In the large joints of a robot arm, a gearhead's output is bolted to an aluminium casting. Sixteen M12 screws of class 10.9 go through the casting's floor into the output, evenly spaced on a 160 mm circle. Each is tightened to 50 kN, because friction must carry 5,600 N·m. Their heads are 18 mm across.

The casting yields at about 150 MPa under lasting pressure, and the screws would then lose their grip. Put something between heads and casting that prevents it.

The seat is faced flat to 186 mm in diameter around the joint's axis. Keep the middle open to at least 120 mm. The screws go in from the same side, by hand key. Nine joints in each machine, 54 a year.

Bare heads would sink in. An 18 mm head over a 13.5 mm hole has 111 mm² of contact, and 50 kN on that is 450 MPa, three times what the casting stands.

One ring under all sixteen heads shares the load. With a 136 mm bore and 184 mm outside diameter, less the holes, it covers 9,770 mm². The 800 kN of all screws then presses with 82 MPa on average.

Under the heads it is more. Through 5 mm of steel, an 18 mm head's load spreads to about 26 mm across. Less the hole and what the ring's edges cut off, that is 375 mm², and 50 kN on it is 133 MPa. The casting stands this, but with only about a tenth to spare: a 4 mm ring would let it rise to about 155 MPa, and with this one no screw may be tightened past 56 kN.

The ring is 24 mm wide and centred on the screw circle, so each 13.5 mm hole keeps about 5 mm of metal inside and outside. It clears the edge of the faced seat by 1 mm all round.

C45 is used because the heads press on the ring itself with the full 450 MPa, which leaves mild steel little margin. At 5 mm thick it is laser-cut, holes included, and goes in as one piece instead of sixteen loose washers.

The part in FreeCAD (millimetres):

```python
"""Clamp ring."""

import math
import FreeCAD as App
import Part
from FreeCAD import Vector


def ring(d, count, start=0.0):
    return [(d / 2 * math.cos(a), d / 2 * math.sin(a)) for a in (math.radians(start + 360 * k / count) for k in range(count))]


CLEAR = {3: 3.4, 4: 4.5, 5: 5.5, 6: 6.6, 8: 9, 10: 11, 12: 13.5, 16: 17.5, 20: 22, 24: 26}
CLAMP_RING = (136, 184, 5)
out_circle, out_count, out_screw = 160, 16, 12


def sleeve(bore, d, start, end):
    outer = Part.makeCylinder(d / 2, end - start, Vector(0, 0, start))
    inner = Part.makeCylinder(bore / 2, end - start + 2, Vector(0, 0, start - 1))
    return outer.cut(inner)


bore, d, thick = CLAMP_RING
screws = [
    Part.makeCylinder(CLEAR[out_screw] / 2, thick + 2, Vector(x, y, -1))
    for x, y in ring(out_circle, out_count, 180 / out_count)
]

result = sleeve(bore, d, 0, thick).cut(screws)
Part.show(result)
```
